A valve's rubber diaphragm needs a reinforcement inside it, so that line pressure and the pull of its lifting stud don't stretch or tear the rubber. Datum: the underside of the diaphragm's flat rim, z up.

- Rubber: 4.5 thick; rim 53 x 58. The middle is a dish whose wet face is a sphere of R36, 5.5 deep.
- Boss on the rubber's back: 16 in diameter with a 1 mm root radius.
- Stud: head 12 in diameter with its flat back at z = 0.2; collar 6 in diameter above it.
- Four holes of 9 through the rubber, on 35 x 44.
- 10 bar over a 38 mm opening; 285 N pull at the stud.
- The middle moves 9 mm at every opening, so it must flex.
- No edge may show at the rubber's surface, where water could creep in.
- 3,000 a year.

The reinforcement must be strong in its own plane and still bend easily, so it is a woven fabric, 0.5 mm thick and dipped in rubber for the bond. It is preformed over a pad, because a flat sheet would crease when the mould closed on the dish.

The ply lies 2.5 mm from the wet face, which leaves 1.5 mm of rubber behind it. In the middle it runs flat over the back of the stud's head and falls to the dish at 9 mm radius, under the root of the boss. A 6 mm hole fits the collar. The 12 mm head therefore pulls on cloth all round: 285 N / (π x 12) = 7.6 N per mm of its edge.

The outline is trimmed to 46 x 48 mm so that it ends inside the rim. Holes of 12 mm, which break out at the corners, leave 1.5 mm of rubber round each bolt hole.

The part in build123d (millimetres):

```python
"""Ply. Woven polyamide inside the rubber: it bears the line's pressure and the stud's pull."""

import math
from build123d import *

BOLT_X = 35
BOLT_Y = 44
BOLTS = [(i * BOLT_X / 2, j * BOLT_Y / 2) for i, j in ((1, 1), (-1, 1), (-1, -1), (1, -1))]
LAND_Z = 12
SEAT_R = 36
SEAT_DEPTH = 5.5
DIAPHRAGM_T = 4.5  # as clamped
BOSS_D = 16
BOSS_R = 1
PLY_X, PLY_Y, PLY_T, PLY_COVER, PLY_HOLE_D = 46, 48, 0.5, 2.5, 12
STUD_HEAD_D = 12
STUD_HEAD_T = 1.7
STUD_COVER = 4
STUD_COLLAR_D = 6
CREST_Z = LAND_Z - SEAT_DEPTH
STUD_Z = CREST_Z + STUD_COVER
PLY_Z = STUD_Z + STUD_HEAD_T - LAND_Z


def ply_dish():
    """The fabric before it is trimmed: flat over the stud's head, then along the diaphragm's dish and out into its rim."""
    radius, root = SEAT_R - PLY_COVER, BOSS_D / 2 + BOSS_R
    foot = (root, SEAT_R - SEAT_DEPTH - math.sqrt(radius**2 - root**2))
    edge = (math.sqrt(radius**2 - (radius - SEAT_DEPTH) ** 2), PLY_COVER)
    with BuildPart() as fabric:
        with BuildSketch(Plane.XZ):
            with BuildLine():
                Polyline((STUD_COLLAR_D / 2, PLY_Z), (STUD_HEAD_D / 2 + PLY_T, PLY_Z), foot)
                RadiusArc(foot, edge, -radius)
                Line(edge, (PLY_Y, PLY_COVER))
                offset(amount=PLY_T, side=Side.LEFT)
            make_face()
        revolve(axis=Axis.Z)
    return fabric.part


with BuildPart() as ply:
    add(ply_dish())
    Box(PLY_X, PLY_Y, 2 * DIAPHRAGM_T, mode=Mode.INTERSECT)
    with Locations(*BOLTS):
        Hole(PLY_HOLE_D / 2)

result = ply.part
```
